Each wing flap of an unmanned aeroplane is a hollow plastic shell, 188 mm long, with a chord of 72 mm and about 12 mm thick. It needs ribs at both ends and in the middle, and something to swing it. Sizes in mm from the hinge line, y forward, z up from the flap's underside.

- The flap's leading edge is at y = 6. Its walls are 0.8 mm thick. At each rib the sole has a slot 3.3 mm wide, open at the leading edge and ending at y = −16.15.
- It turns 45° about pivots at y = 0, z = −30: M3 shoulder screws, entered from outside through fixed brackets at both ends.
- In the middle, a nearly level pushrod arrives from ahead at about z = −10, on an M3 ball joint. Its servo arm is 17 mm long and should swing no more than 60°.
- The stalled servo pushes with 65 N.
- Three ribs a flap, two flaps, 60 aircraft: 360 a year.

The end ribs need a pivot and the middle one needs a crank, but one shape can do both. A single flat blade with both holes makes 360 equal parts instead of two kinds, and nobody can fit the wrong one.

The upper part fills the flap's section and stops 12 mm short of the trailing edge, where the shell is too thin to hold a rib. Below, an arm 20 mm wide at the sole swells forward round the crank pin, then narrows to the pivot.

The crank pin lies 21 mm from the pivot and leans 22.5° forward with the flap up. It ends 22.5° back with the flap down, so its lever never falls below 92%. The stroke is 2 × 21 × sin 22.5° = 16 mm, which the servo arm covers in about 56°.

I use 3.04 mm 6061, cut on the laser. At M3 that gives six turns of thread for the pivot screw, while bending is only a few MPa. Both holes are then drilled in a jig, so the pivots line up.

CAD program (build123d, mm):

```python
"""Flap rib, drawn flat: x here is the brief's y, y is its z, and the blade's thickness lies along z."""

from functools import cache
from build123d import *

BOND = 0.1  # epoxy line
ALU_MID = 3.04
SKIN = 0.8
EDGE = 2 * SKIN + BOND  # trailing edge
FLAP_LE = 6
FLAP_CHORD = 72
FLAP_DROP, FLAP_CRANK, FLAP_TRAVEL = 30, 21, 45
FLAP_ARM = (-16, 4)
INSIDE = SKIN + BOND
FLAP_PIN = Vector(0, -FLAP_DROP) + Vector(0, FLAP_CRANK).rotate(Axis.Z, -FLAP_TRAVEL / 2)
CUT = Mode.SUBTRACT


def steps(a, b, n=12):
    return [a + (b - a) * k / n for k in range(n + 1)]


def solve(f, value, low, high):
    """Where the steadily rising or falling f reaches value."""
    rising = f(high) > f(low)
    for _ in range(40):
        mid = (low + high) / 2
        low, high = (mid, high) if (f(mid) < value) == rising else (low, mid)
    return low


def contour(*runs):
    """A closed wire through corners (points), splines (lists of points) and ready edges."""
    edges, ends = [], []
    for run in runs:
        if isinstance(run, list):
            run = Edge.make_spline([Vector(p) for p in run], parameters=steps(0, 1, len(run) - 1))
        start, end = (run @ 0, run @ 1) if isinstance(run, Edge) else (Vector(run), Vector(run))
        if ends and (start - ends[-1]).length > 1e-5:
            edges.append(Edge.make_line(ends[-1], start))
        if isinstance(run, Edge):
            edges.append(run)
        ends += [start, end]
    if (ends[0] - ends[-1]).length > 1e-5:
        edges.append(Edge.make_line(ends[-1], ends[0]))
    return Wire(edges)


def region(*runs):
    face = Face(contour(*runs))
    return face if face.normal_at().Z > 0 else -face


def rounded(*corners):
    """A polygon of corners (x, y) or (x, y, radius)."""
    face = region(*(c[:2] for c in corners))
    for x, y, radius in (c for c in corners if len(c) > 2 and c[2]):
        face = face.fillet_2d(radius, [face.vertices().sort_by_distance((x, y, 0))[0]])
    return face


def holes(d, *centres):
    with Locations(*centres):
        Circle(d / 2, mode=CUT)


def inward(curve, s, depth):
    """The point that lies depth to the left of the curve."""
    way = (curve(s + 1e-4) - curve(s - 1e-4)).normalized()
    return curve(s) + Vector(-way.Y, way.X) * depth


def trace(curve, depth=0.0, start=0.0, end=1.0):
    return [inward(curve, s, depth) for s in steps(start, end, 16)]


def station(curve, y, depth):
    return solve(lambda s: inward(curve, s, depth).X, y, 0, 1.05)


def flap_top(s):
    return Vector(FLAP_LE - FLAP_CHORD * s * s, INSIDE + FLAP_CHORD * s * (1 - s * s) * (0.55 - 0.3 * s) + (EDGE + 0.05 - INSIDE) * s * s)


@cache
def make_flap_rib():
    """Rib, hinge arm and crank in one: the end ribs take the pivots, the middle one the pushrod."""
    top = trace(flap_top, INSIDE, 0, station(flap_top, FLAP_LE - FLAP_CHORD + 12, INSIDE))
    with BuildPart() as rib:
        with BuildSketch():
            add(region(top, (top[-1].X, INSIDE)))
            add(rounded((FLAP_ARM[0], 2), (FLAP_ARM[0], -1), (-4.5, -FLAP_DROP - 5, 4.5), (4.5, -FLAP_DROP - 5, 4.5), (FLAP_PIN.X + 7, FLAP_PIN.Y + 2, 5), (FLAP_ARM[1], -1), (FLAP_ARM[1], 2)))
            holes(3, (0, -FLAP_DROP), FLAP_PIN)
        extrude(amount=ALU_MID / 2, both=True)
    return rib.part


result = make_flap_rib()
```
